This part carries the pulley shaft and motor of a measuring machine's belt drive, beyond the end of a granite ledge; 150 are needed a year, for dry running inside a housing. Measured from the shaft's axis, the ledge ends 58 mm behind it and has M5 threads 74, 96 and 118 mm behind it on the belt's centreline, and a bulkhead opening 66 mm wide surrounds the part from 48 to 58 mm; the bearing housing has a 36 mm pilot, a flange that seats 10 mm above the ledge, M4 clearance holes at ±16 mm both ways, and a 26 mm bearing whose outer ring must rest 8 mm above the ledge. The motor's 62 mm square spacer also seats at 10 mm, 81.18 mm to the right of the shaft as seen from the ledge, with four M5 screws on a 70 mm circle, a 24 mm pinion hub reaching through and ±2 mm of belt adjustment, while the main belt's two runs together pull the shaft toward the ledge with 740 N, 49 mm above it.

Two shafts must keep their distance while the whole drive hangs off the stone, so one L-shaped plate holds both. It is milled from 6061-T6, 10 mm thick, because recess, bore and threads must share one set-up.

The tail is 56 mm wide and passes the 66 mm opening with 5 mm each side. At the ledge's end the belt bends it with 740 × 44 = 32.6 N·m; over 56 × 10 mm that gives 35 MPa.

A 36 mm recess, 2 mm deep, centres the bearing housing. The 22 mm hole below leaves a rim that holds the bearing's outer ring. Four M4 threads take the housing's screws.

On the motor's side, four slots 5.5 × 9.5 mm give the ±2 mm of adjustment. The central opening, 30 × 34 mm, keeps 3 mm clear round the pinion hub at either end of it.

The model, in build123d:

```python
"""Y drive plate."""

from build123d import *

MOTOR_OFFSET = 81.18  # gives the short belt its 106 teeth
DRIVE_T = 10
DRIVE_W = 56
DRIVE_NOSE = 30
DRIVE_TAIL = -130
DRIVE_END = 34
TAKE_UP = 4
DRIVE_SCREWS = [(x, 0) for x in (-118, -96, -74)]  # a driver reaches them between the belt's runs
BARREL_D = 36
BARREL_PILOT = 2
BARREL_SCREW = 16
BARREL_MOUTH = 22
SMALL_MOTOR, LARGE_MOTOR = (40, 30, 46, 4, 8, 25), (60, 50, 70, 5, 14, 30)  # flange, pilot, bolt circle, thread, shaft and its length
MOTORS = {"y": LARGE_MOTOR, "x": LARGE_MOTOR, "z": SMALL_MOTOR}
MOTOR_SIDE = {"y": -1, "x": 1, "z": 1}
MOTOR_TURN = {"y": 0, "x": 0, "z": 45}
THREADS = {3: (0.5, 3.4, 6.5), 4: (0.7, 4.5, 8), 5: (0.8, 5.5, 10), 6: (1, 6.6, 11), 8: (1.25, 9, 15), 10: (1.5, 11, 18), 16: (2, 17.5, 26), 20: (2.5, 22, 33)}
FACES = {"+z": (0, 0, 0), "-z": (180, 0, 0), "+x": (0, 90, 0), "-x": (0, -90, 0), "+y": (-90, 0, 0), "-y": (90, 0, 0)}
DOWN = (Align.CENTER, Align.CENTER, Align.MAX)
CUT = Mode.SUBTRACT


def both(size, middle=0):
    return (middle - size, middle + size)


def grid(first, second):
    return [(a, b) for a in first for b in second]


def on(face, level, spots):
    """Seats on a flat face, each with its z pointing out of the material; spots give the other two coordinates in the order x, y, z."""
    k = "xyz".index(face[1])
    return [Location((*spot[:k], level, *spot[k:]), FACES[face]) for spot in spots]


def motor_holes(motor, y=0, turn=0):
    return [(spot.position.X, y + spot.position.Y) for spot in PolarLocations(motor[2] / 2, 4, 45 + turn).local_locations]


def drill(seats, d, depth):
    with Locations(*seats):
        Cylinder(d / 2, depth, align=DOWN, mode=CUT)


def clear(seats, thread, depth, sink=0):
    drill(seats, THREADS[thread][1], depth)
    if sink:
        drill(seats, THREADS[thread][2], sink)


def tap(seats, thread, depth, blind=False):
    drill(seats, thread, depth)
    if blind:
        drill(seats, round(thread - THREADS[thread][0] + 0.01, 1), depth + 3 * THREADS[thread][0])


def window(seats, width, height, radius, depth):
    """A rounded opening, width along each seat's x; with a radius of half its shorter side it is a slot."""
    with BuildSketch(mode=Mode.PRIVATE) as shape:
        if 2 * radius < min(width, height):
            RectangleRounded(width, height, radius)
        else:
            SlotOverall(max(width, height), min(width, height), rotation=0 if width > height else 90)
    for seat in seats:
        extrude(seat * shape.sketch, amount=-depth, mode=CUT)


def outline(points):
    """A polygon; a third number rounds that corner."""
    with BuildSketch() as shape:
        Polygon(*(p[:2] for p in points), align=None)
        for x, y, radius in (p for p in points if len(p) == 3):
            fillet(shape.vertices().sort_by_distance((x, y, 0))[0], radius)
    return shape.sketch


def prism(shape, axis, span, mode=Mode.ADD):
    """A sketch in the other two coordinates, in the order x, y, z, drawn along the axis."""
    plane = {"x": Plane.YZ.offset(span[0]), "y": Plane.XZ.offset(-span[0]), "z": Plane.XY.offset(span[0])}[axis]
    extrude(plane * shape, amount=span[1] - span[0], dir=[float(axis == a) for a in "xyz"], mode=mode)


BARREL_SCREWS = grid(both(BARREL_SCREW), both(BARREL_SCREW))


def barrel_seat():
    top = lambda spots: on("+z", DRIVE_T, spots)
    drill(top([(0, 0)]), BARREL_D, BARREL_PILOT)
    drill(top([(0, 0)]), BARREL_MOUTH, DRIVE_T)  # the rim holds the lower bearing's outer ring
    tap(top(BARREL_SCREWS), 4, DRIVE_T)


axis = "y"
mouth = 30

motor, side = MOTORS[axis], MOTOR_SIDE[axis]
top, w, y = lambda spots: on("+z", DRIVE_T, spots), DRIVE_W / 2, side * MOTOR_OFFSET
end = y + side * DRIVE_END
with BuildPart() as plate:
    prism(outline([(DRIVE_TAIL, -side * w, 3), (DRIVE_NOSE + 2, -side * w, 6), (DRIVE_NOSE + 2, end, 6), (-DRIVE_NOSE - 2, end, 6), (-DRIVE_NOSE - 2, side * w, 9), (DRIVE_TAIL, side * w, 3)]), "z", (0, DRIVE_T))
    barrel_seat()
    clear(top(DRIVE_SCREWS), 5, DRIVE_T)
    window(top([(0, y)]), mouth, mouth + TAKE_UP, mouth / 2, DRIVE_T)
    slot = THREADS[motor[3]][1]
    window(top(motor_holes(motor, y, MOTOR_TURN[axis])), slot, slot + TAKE_UP, slot / 2, DRIVE_T)

result = plate.part
```
